Moving through a fixed O-ring of 1.5 mm cord in a 9.67 mm groove, this part must displace 250 µL of air in a 6.5 mm stroke, then go 2 mm further. With the groove's lower face as datum, a plastic flange with a blind hole, 4.42 mm wide and 4.2 mm deep, sits on its top end with its lower face at +27.85 mm at rest; the clearance cylinder below is 7.4 mm in bore and usable to −13.15 mm. The part may rise 1.5 mm from rest and must still be gripped by the ring. A spring holds the flange up against a push rod, so the joint between flange and part carries only about 1 N of seal drag; sample vapour, ethanol and 121 °C steam reach it, and 20,000 are made a year.

The dose is this part's area times the stroke: a 7 mm diameter gives 38.48 × 6.5 = 250.1 µL. An error of 0.01 mm in diameter shifts the dose by 0.3%, so the shank is centreless ground after turning, then polished for the seal. Stainless steel 316 stands the vapour and steam.

At 7 mm the ring's gap is 1.335 mm, an 11% squeeze on the cord.

The shank is 31.5 mm long, so at rest it ends 3.65 mm below the groove's lower face. After the full 8.5 mm it stops 1 mm short of the cylinder's end. The last 1 mm tapers in by 0.4 mm a side to enter the ring without cutting it. Raised 1.5 mm, the full diameter still reaches 1.15 mm below the groove.

A knurled spigot, 4.5 mm across and 4 mm long, presses into the flange.

CAD program (CadQuery, mm):

```python
"""Piston, spigot up. Its lower end lies on z = 0, which at rest is 3.65 below the groove's lower face.
Its spigot is knurled for the flange; the knurl is drawn as a plain press fit"""

import cadquery as cq

PISTON_D = 7
PISTON_L, PISTON_LEAD, PISTON_NOSE = 31.5, 1, 0.4
SPIGOT_D, SPIGOT_L, SPIGOT_LEAD = 4.5, 4, 0.5

r, spigot, top = PISTON_D / 2, SPIGOT_D / 2, PISTON_L + SPIGOT_L
result = (
    cq.Workplane("XZ")
    .polyline([
        (0, 0), (r - PISTON_NOSE, 0), (r, PISTON_LEAD), (r, PISTON_L), (spigot, PISTON_L),
        (spigot, top - SPIGOT_LEAD), (spigot - SPIGOT_LEAD / 2, top), (0, top)])
    .close()
    .revolve(360, (0, 0, 0), (0, 1, 0))
)
```
